Two live copper terminals, 40 V apart at 200 A, stand on the front of a spray gun's wire housing. Metal dust must not bridge them. Design the fixed half of an insulating enclosure; a lid will close its front.

Datum: the housing's front face, the gun's middle plane, heights from the gun's mounting face. The housing reaches 34 mm to one side of that plane and 37 to the other; on the 34 mm side it has a 4 mm lid, flush with its front. The terminals are 20 mm wide and 15 deep, centred 24 mm left and right, from height 15 to 78. Cable lugs bolt to their fronts, with barrels of 14 mm lying against the terminal's face and pointing down. The cables, 13 mm over the jacket, leave at the bottom and get pulled about by the robot; they need a grip. A hot plate begins at height 87. The terminals are fitted from the front after your part. The housing takes M5 threads. Make it light; 1,000 a year.

Phenolic laminate insulates, stands the heat beside a burner, and mills from plate without a mould, which suits 1,000 a year.

The block is 78 mm wide, 88 high and 22 thick. That thickness is set by the cables: their axes lie 15 + 7 mm off the housing, so the enclosure parts there and each half holds half of a cable. The half-round grips are 12 mm for a 13 mm jacket and 13 mm long, so the closed lid squeezes the jackets by 1 mm and keeps the pull off the lugs.

Each pole has its own room, 23 mm wide, cut right through so that the terminal seats on the housing. Between the rooms a 17 × 32 mm hollow saves weight and leaves a 4 mm wall on either side.

Two M5 screws on the middle line hold the block, and two M5 threads there take the lid. The top at height 84 stays 3 mm below the hot plate.

The model, in OpenSCAD:

```openscad
// Terminal shroud. x runs forward, with the housing's front face at 195; y runs across from the gun's middle plane, and z up from its mounting face.

$fn = 96;
eps = 0.01;

PITCH = 0.8;  // M5
CLEAR = 5.5;

ADAPTER_UNDER = -4;
FEED_FRONT = 195;
WIRE_Y = 24;
TERMINAL = [15, 20];
TERMINAL_Z = [15, 78];
TERMINAL_FRONT = FEED_FRONT + TERMINAL[0];
SEAT_D = 9.5;  // screw heads
SEAT_DEPTH = 5.5;
LUG_BARREL = [10, 14];
ARC_CABLE_D = 13;
SHROUD_W = 78;
SHROUD_Z = [ADAPTER_UNDER, 84];
SHROUD_R = 8;
SHROUD_FLOOR = 9;
SHROUD_FRONT = TERMINAL_FRONT + LUG_BARREL[1] / 2;
ROOM_R = 4.4;
SHROUD_TAPS = [[0, 16], [0, 76]];  // shroud screws
SHROUD_LID_TAPS = [[0, 3], [0, 64]];  // lid screws
LID_TAP_D = 5;
LID_TAP_DEPTH = 16;
SHROUD_HOLLOW = [17, 32];  // hollow between the poles

// The drill that goes before a tap
core_drill = LID_TAP_D - PITCH;
// How deep a tapped hole is drilled
core_depth = LID_TAP_DEPTH + 3 * PITCH;


// A rectangle with round corners
module box(length, width, centre, r) {
    translate(centre)
        offset(r = r)
            square([length - 2 * r, width - 2 * r], center = true);
}

// Extrudes a (y, z) outline along x
module slab(start, end) {
    translate([start, 0, 0])
        rotate([90, 0, 90])
            linear_extrude(height = end - start)
                children();
}

// Round holes in the shroud's parting face, at (y, z) spots
module holes(spots, d, depth) {
    slab(SHROUD_FRONT - depth, SHROUD_FRONT + eps)
        for (spot = spots)
            translate(spot)
                circle(d = d);
}

// A pocket for each pole in the shroud's parting face
module pole_rooms(width, low, high) {
    for (side = [-1, 1])
        box(width, high - low, [side * WIRE_Y, (low + high) / 2], ROOM_R);
}

module cable_grips() {
    for (side = [-1, 1])
        translate([SHROUD_FRONT, side * WIRE_Y, SHROUD_Z[0] - eps])
            cylinder(d = ARC_CABLE_D - 1, h = SHROUD_FLOOR - SHROUD_Z[0] + 0.5 + eps);
}

module shroud() {
    difference() {
        slab(FEED_FRONT, SHROUD_FRONT)
            box(SHROUD_W, SHROUD_Z[1] - SHROUD_Z[0], [0, (SHROUD_Z[0] + SHROUD_Z[1]) / 2], SHROUD_R);

        // room for a terminal, and the hollow between the poles
        slab(FEED_FRONT - 0.5, SHROUD_FRONT + eps) {
            pole_rooms(TERMINAL[1] + 3, SHROUD_FLOOR, TERMINAL_Z[1] + 1.5);
            box(SHROUD_HOLLOW[0], SHROUD_HOLLOW[1], [0, 40], ROOM_R);
        }

        // shroud screws
        holes(SHROUD_TAPS, SEAT_D, SEAT_DEPTH);
        holes(SHROUD_TAPS, CLEAR, SHROUD_FRONT - FEED_FRONT + eps);

        // lid screws
        holes(SHROUD_LID_TAPS, LID_TAP_D, LID_TAP_DEPTH);
        holes(SHROUD_LID_TAPS, core_drill, core_depth);

        cable_grips();
    }
}

shroud();
```
